On the lower end of a ball screw that leans about 35° from the vertical sits a toothed belt pulley. Design the piece that retains it and stops the belt from running off downward.

Heights are along the screw, from the pulley's lower face:
- The pulley is 110.7 mm in diameter, with a recess 56 mm across and 5 mm deep in that face.
- The shaft, 35 mm thick, ends 6 mm up and has an M10 thread on its axis.
- The belt's back runs at 115.9 mm diameter.
- The housing's floor is 6 mm below the face, its wall 67 mm from the axis.
- A key carries the torque, not this piece.
- Up to 3,000 rpm, in a closed, dry box.

Yearly need: 120.

With only 6 mm between pulley and floor, a screw head can't stand proud. I sink it: an M10 countersunk screw in a cone 5.7 mm deep. A plain 3 mm disc is too thin for that, so the flange has a boss that reaches up into the pulley's recess and makes it 8.2 mm thick at the centre.

The boss is 55.85 mm across, a close fit in the 56 mm recess, and 5.2 mm high. It therefore seats on the recess's floor before the rim touches, leaving 0.2 mm above the rim. The shaft ends 1 mm further up, so the screw's force goes into the pulley and not into the shaft's end.

The rim is 120 mm across, 2 mm above the belt's back all round, and clears the floor by 2.8 mm. The piece is C45, turned from a sawn slug and blackened.

The part in CadQuery (millimetres):

```python
"""End flange. Its underside is at z = 0, and the pulley's lower face at z = 3.2."""

import cadquery as cq

CLEAR = {4: 4.5, 5: 5.5, 6: 6.6, 8: 9, 10: 11, 12: 13.5}
SINK = {10: 22.4, 12: 26.9}  # heads to ISO 10642
LEAD_IN = 0.5
PULLEY_RECESS, PULLEY_RECESS_DEEP = 56, 5
RIM_D, RIM_THICK, RIM_BOSS = 120, 3, PULLEY_RECESS_DEEP + 0.2  # the boss clamps the pulley, the rim stays clear

washer = (
    cq.Workplane("XY")
    .circle(RIM_D / 2)
    .extrude(RIM_THICK)
    .edges("%CIRCLE")
    .chamfer(LEAD_IN)
    .faces(">Z")
    .workplane()
    .circle((PULLEY_RECESS - 0.15) / 2)
    .extrude(RIM_BOSS)
    .faces(">Z")
    .edges()
    .chamfer(LEAD_IN)
    .faces("<Z")
    .workplane()
    .cskHole(CLEAR[10], SINK[10], 90)
)

result = washer
```
